Twenty a year are needed of a lever that shares one pull between the ring and little finger of a prosthetic hand, so that one can stop while the other closes on.

From its pivot, with the lever level, x toward the fingers, y toward the thumb:
- Pivot: a fixed sleeve of 4.46 mm, with room for a lever 2 mm thick and 0.2 mm of play.
- The fingers hang on two pegs of 2.5 mm, at x 3, y 10.5 and x −3, y −10.5. The pegs move only along x, so their distance across stays 21 mm however the lever tilts.
- A stop pin of 2.5 mm stands at x 0, y 5.6 and turns with the pivot's carrier. It must end the lever's tilt on that carrier at 15° each way.
- The carrier tilts too, up to 8° each way. With its thumb side tilted toward the fingers, it also shifts the pivot up to 0.5 mm toward the thumb.
- A slide stands level with the lever. With the carrier level, its flat side is at y 15.5.
- Each peg normally pulls 105 N. If one finger alone stalls the drive, its peg pulls 420 N.
- Greased, indoors.

All the work happens in one plane, so the lever is cut by laser from 2 mm toughened 42CrMo4. Only the pivot is reamed, to 4.5 mm.

As the lever tilts, the pegs shift along it. With the carrier level, at 15° one way a peg sits at (10.5 − 3 sin 15°) / cos 15° = 10.1 mm, the other way at 11.7 mm. For that alone, it would do to give each peg a slot, 2.7 mm wide, whose end centres lie from 0.6 mm inside to 1.5 mm outside the level position.

Such slots are too short once the carrier tilts as well. With the carrier's thumb side 8° toward the fingers and the lever 15° further the same way, the little finger's peg, at y −10.5, sits at (11 + 3 sin 23°) / cos 23° = 13.2 mm, and such a slot would let it go only to 12.1 mm. The ring finger's peg then sits at (10 + 3 sin 23°) / cos 23° = 12.1 mm, which would leave nothing to spare at the end of such a slot. With the lever 15° the other way on the same carrier, the ring finger's peg would need 0.1 mm more at the inner end of its slot, and a body 2.8 mm round the slot's outer end would run 0.1 mm into the slide.

So the two slots differ, both 2.7 mm wide. The little finger's runs from 0.6 mm inside to 2.8 mm outside the level position, and the body goes out with it. The ring finger's runs from 0.8 mm inside to 1.6 mm outside, and the body's end there is drawn in by 0.4 mm from the slot's end centre, which leaves 2.8 − 0.4 − 1.35 = 1.05 mm beyond the slot. That end then reaches 3 sin 7° + 11.7 cos 7° + 2.8 = 14.8 mm, and clears the slide, at 15.5 − 0.5 = 15.0 mm, by 0.2 mm.

The stop is an arc slot of the same width, centred on the pivot. It needs no extra piece and ends both swings.

The body is widest round pivot and arc, nearly 11 mm, and narrows to 5.6 mm at the ends. The worst load is 420 N on the outer peg: 420 × 10.5 = 4,400 N mm at the pivot. Less the hole, the section there has about 30 mm³, which gives some 150 MPa. The wall beside the ring finger's slot, 1.36 mm at its thinnest over 5.1 mm, sees more: roughly 420 × 5.1 / 8 / 0.62 = 430 MPa. The little finger's slot, 6.1 mm long, has walls no thinner, so they see at most 420 × 6.1 / 8 / 0.62 = 520 MPa, which toughened steel still takes.

CAD program (CadQuery, mm):

```python
"""Outer lever."""

import math
import cadquery as cq

FINGERS = {"ring": (115, -4), "little": (109, -25)}  # knuckle x, y
LEAD_IN = 0.3
PEG_D = 2.5
LEVER_T = 2
SMALL_SWINGS = (-15, 15)
LEVER_STOP_R = 5.6
LEVER_STOP_D = 2.5
PIVOT_D = 4.5
SLOT_ENDS = ((-0.8, 1.6), (-0.6, 2.8))  # end centres of the ring and the little finger's slot, outward from the peg with the lever level
BODY_ENDS = (1.2, 2.8)  # centres of the body's round ends, likewise: the ring finger's is drawn in to clear the slide

SMALL_ARM = (cq.Vector(*FINGERS["ring"]) - cq.Vector(*FINGERS["little"])) * 0.5


def polar(r, angle):
    return cq.Vector(r * math.cos(math.radians(angle)), r * math.sin(math.radians(angle)))


def heading(v):
    return math.degrees(math.atan2(v.y, v.x))


def belt(*wheels):
    """The outline drawn tight round circles (x, y, r), counter-clockwise."""
    runs = []
    for (x0, y0, r0), (x1, y1, r1) in zip(wheels, wheels[1:] + wheels[:1]):
        step = cq.Vector(x1 - x0, y1 - y0)
        out = heading(step) - math.degrees(math.acos((r0 - r1) / step.Length))
        runs.append((cq.Vector(x0, y0) + polar(r0, out), cq.Vector(x1, y1) + polar(r1, out)))
    outline = cq.Workplane("XY").moveTo(runs[0][0].x, runs[0][0].y)
    for (_, end), (onward, _) in zip(runs, runs[1:] + runs[:1]):
        outline = outline.lineTo(end.x, end.y).tangentArcPoint((onward.x, onward.y), relative=False)
    return outline.close()


def arc_slot(r, start, sweep, width):
    """A round-ended slot along an arc about the origin."""
    end, middle = start + sweep, start + sweep / 2
    outer, inner = r + width / 2, r - width / 2

    def at(radius, angle):
        return polar(radius, angle).toTuple()[:2]

    start_tip = (polar(r, start) + polar(width / 2, start - 90)).toTuple()[:2]
    end_tip = (polar(r, end) + polar(width / 2, end + 90)).toTuple()[:2]
    return (
        cq.Workplane("XY")
        .moveTo(*at(outer, start))
        .threePointArc(at(outer, middle), at(outer, end))
        .threePointArc(end_tip, at(inner, end))
        .threePointArc(at(inner, middle), at(inner, start))
        .threePointArc(start_tip, at(outer, start))
        .close()
    )


def stop_slot(r, middle, swings, pin_d):
    """An arc about the pivot, whose ends meet a pin that stands at middle when the piece has turned by either of the swings."""
    play = math.degrees(0.1 / r)
    return arc_slot(r, middle - swings[1] + play, swings[1] - swings[0] - 2 * play, pin_d + 0.2)


near, far = ((SMALL_ARM + cq.Vector(0, end)) * side for side, end in zip((1, -1), BODY_ENDS))
waist = (0, LEVER_STOP_R / 2, 5.4)

piece = belt(waist, (near.x, near.y, 2.8), waist, (far.x, far.y, 2.8)).extrude(LEVER_T)

for side, (start, end) in zip((1, -1), SLOT_ENDS):
    middle = (SMALL_ARM + cq.Vector(0, (start + end) / 2)) * side
    slot = (
        cq.Workplane("XY")
        .center(middle.x, middle.y)
        .slot2D(end - start + PEG_D + 0.2, PEG_D + 0.2, 90)
        .extrude(LEVER_T)
    )
    piece = piece.cut(slot)

piece = piece.cut(stop_slot(LEVER_STOP_R, 90, SMALL_SWINGS, LEVER_STOP_D).extrude(LEVER_T))

# The reamed pivot hole, led in from the top
result = (
    piece.faces(">Z")
    .workplane(origin=(0, 0, LEVER_T))
    .cskHole(PIVOT_D, PIVOT_D + 2 * LEAD_IN, 90)
)
```
